Design the upright of a hold-down clamp that stands in a 16.0 to 16.2 mm hole in a welding table, on sheet 3.5 to 4.3 mm thick or plate up to 12 mm. Taking the table's top face as datum, a nut from below (M12 x 1.25, 11.5 mm high, seat open to 12.2 mm) must come to rest 4.5 mm down, and nothing may project beyond the nut's underside. An aluminium arm with a 14 mm bore, 21.5 mm high, slides and swings on the upright with its underside anywhere from 20 to 125 mm up, and locks by tilting, which takes friction of at least 0.16. The arm brings 1,000 N upward, 67 mm off the axis, and 1,900 N if overtightened; the nut reacts against the sheet 10.1 mm off the axis. Expect spatter and dust. We need 24,000 a year.

The moment is 67 N m, so bending sets the bar. At 13.8 mm it slides in the 14 mm bore, and its 13.4 mm root under the diamond knurl sees 284 MPa. The knurl, 0.2 mm deep, provides the friction that locks the arm.

A 22 mm collar bears on the table. Below it a 15.8 mm spigot, 4.5 mm long, centres the post and gives the nut its stop. The M12 stud is 11.5 mm long, flush with the nut. Its 10.3 mm undercut takes the thread's run-out, so the nut can reach the shoulder. This is the weakest section: the nut's edge carries 3.8 kN there, which makes about 407 MPa, and nearly twice that when overtightened.

Hence 23MnB4 steel, hardened to 38 HRC and zinc plated. Cold heading gathers the collar from wire, where turning would cut away more than half of a 22 mm bar. The shoulders have radii, 1 mm at the bar's foot.

The part in CadQuery (millimetres):

```python
"""Post: z = 0 at the spigot's lower shoulder, where the nut stops, 4.5 mm below the table's top face."""

import cadquery as cq

BORE_D = 14
POST_D, POST_L, POST_CHAMFER = BORE_D - 0.2, 139, 1.2
COLLAR_D, COLLAR_H, COLLAR_CHAMFER = 22, 16.5, 1
SPIGOT_D, SPIGOT_L, SPIGOT_CHAMFER = 15.8, 4.5, 0.6  # 16 mm welding-table system
STUD_D = 12
STUD_CHAMFER = 0.6
UNDERCUT_D, UNDERCUT_L, UNDERCUT_R = 10.3, 2, 0.4  # takes the thread's run-out, so that the nut is threaded up to its face
FOOT_R, SPIGOT_R = 1, 0.3
COLLAR_TOP = SPIGOT_L + COLLAR_H
POST_TOP = COLLAR_TOP + POST_L
KNURL_FROM, KNURL_TO = COLLAR_TOP + 2, POST_TOP - POST_CHAMFER
DIAMONDS, DIAMOND_W, DIAMOND_H, DIAMOND_ROW = 26, 1.5, 2.6, 1.5  # rolled diamond knurl
DIAMOND_DEPTH = 0.2  # sunk between lands, on which the arm bears
DIAMOND_OVER = 1.1  # the cutter's size over the diamond's, so that its mouth stands clear of the post
BAND_ROWS = 8  # the knurl repeats in bands, from the middle of one row to the middle of another
NUT_T = 9.5
BOSS_H = 2
NUT_H = NUT_T + BOSS_H
STUD_L = NUT_H  # ends flush with the nut, on which the clamp stands


def rims(piece, d):
    """The round edges of diameter d, lowest first."""
    return piece.edges("%CIRCLE").filter(lambda e: abs(2 * e.radius() - d) < 0.01).sort(lambda e: e.Center().z)


def plain_post():
    """The post without its knurl."""
    post = (
        cq.Workplane("XY", origin=(0, 0, SPIGOT_L))
        .circle(COLLAR_D / 2).extrude(COLLAR_H)
        .edges("%CIRCLE").chamfer(COLLAR_CHAMFER)
        .faces(">Z").workplane().circle(POST_D / 2).extrude(POST_L)
        .faces(">Z").edges().chamfer(POST_CHAMFER)
        .faces("<Z").workplane().circle(SPIGOT_D / 2).extrude(SPIGOT_L)
        .faces("<Z").edges().chamfer(SPIGOT_CHAMFER)
        .faces("<Z").workplane().circle(STUD_D / 2).extrude(STUD_L)
        .faces("<Z").edges().chamfer(STUD_CHAMFER)
    )
    post = rims(post, POST_D)[0].fillet(FOOT_R)
    post = rims(post, SPIGOT_D)[1].fillet(SPIGOT_R)
    groove = (
        cq.Sketch()
        .push([((UNDERCUT_D + UNDERCUT_L) / 2, -UNDERCUT_L / 2)])
        .rect(UNDERCUT_L, UNDERCUT_L)
        .reset().vertices().fillet(UNDERCUT_R)
    )
    undercut = cq.Workplane("XZ").placeSketch(groove).revolve(360, (0, 0, 0), (0, 1, 0))
    return post.cut(undercut)


def row_z(k):
    """The height of the middle of row k."""
    return KNURL_FROM + k * DIAMOND_ROW


def knurl(rows):
    """The cutters of these rows of diamonds."""
    return cq.Compound.makeCompound([
        diamond.moved(cq.Location((0, 0, row_z(k)), (0, 0, 1), (k + 2 * i) * 180 / DIAMONDS))
        for k in rows
        for i in range(DIAMONDS)
    ])


# each diamond is a pyramid with its mouth outwards
tip = cq.Vector(POST_D / 2 - DIAMOND_DEPTH, 0, 0)
mouth = [
    tip + cq.Vector(DIAMOND_DEPTH, y, z) * DIAMOND_OVER
    for y, z in ((DIAMOND_W / 2, 0), (0, DIAMOND_H / 2), (-DIAMOND_W / 2, 0), (0, -DIAMOND_H / 2))
]
outlines = [mouth] + [[mouth[i - 1], mouth[i], tip] for i in range(4)]
sides = [cq.Face.makeFromWires(cq.Wire.makePolygon(points, close=True)) for points in outlines]
diamond = cq.Solid.makeSolid(cq.Shell.makeShell(sides))

rows = range(1, int((KNURL_TO - KNURL_FROM) / DIAMOND_ROW))
first, last = rows[0], rows[-1]

# the post's two ends, up to the middle of the first row and from the middle of the last
middle = cq.Workplane("XY", origin=(0, 0, row_z(first))).circle(POST_D).extrude(row_z(last) - row_z(first))
ends = plain_post().cut(middle).cut(knurl([first, last]))

# one knurled band, repeated between the ends
band = (
    cq.Workplane("XY", origin=(0, 0, row_z(first)))
    .circle(POST_D / 2).extrude(BAND_ROWS * DIAMOND_ROW)
    .cut(knurl(range(first, first + BAND_ROWS + 1)))
)
bands = cq.Workplane("XY").newObject([
    band.val().moved(cq.Location((0, 0, k * DIAMOND_ROW)))
    for k in range(0, last - first, BAND_ROWS)
])

result = ends.union(bands, glue=True)
```
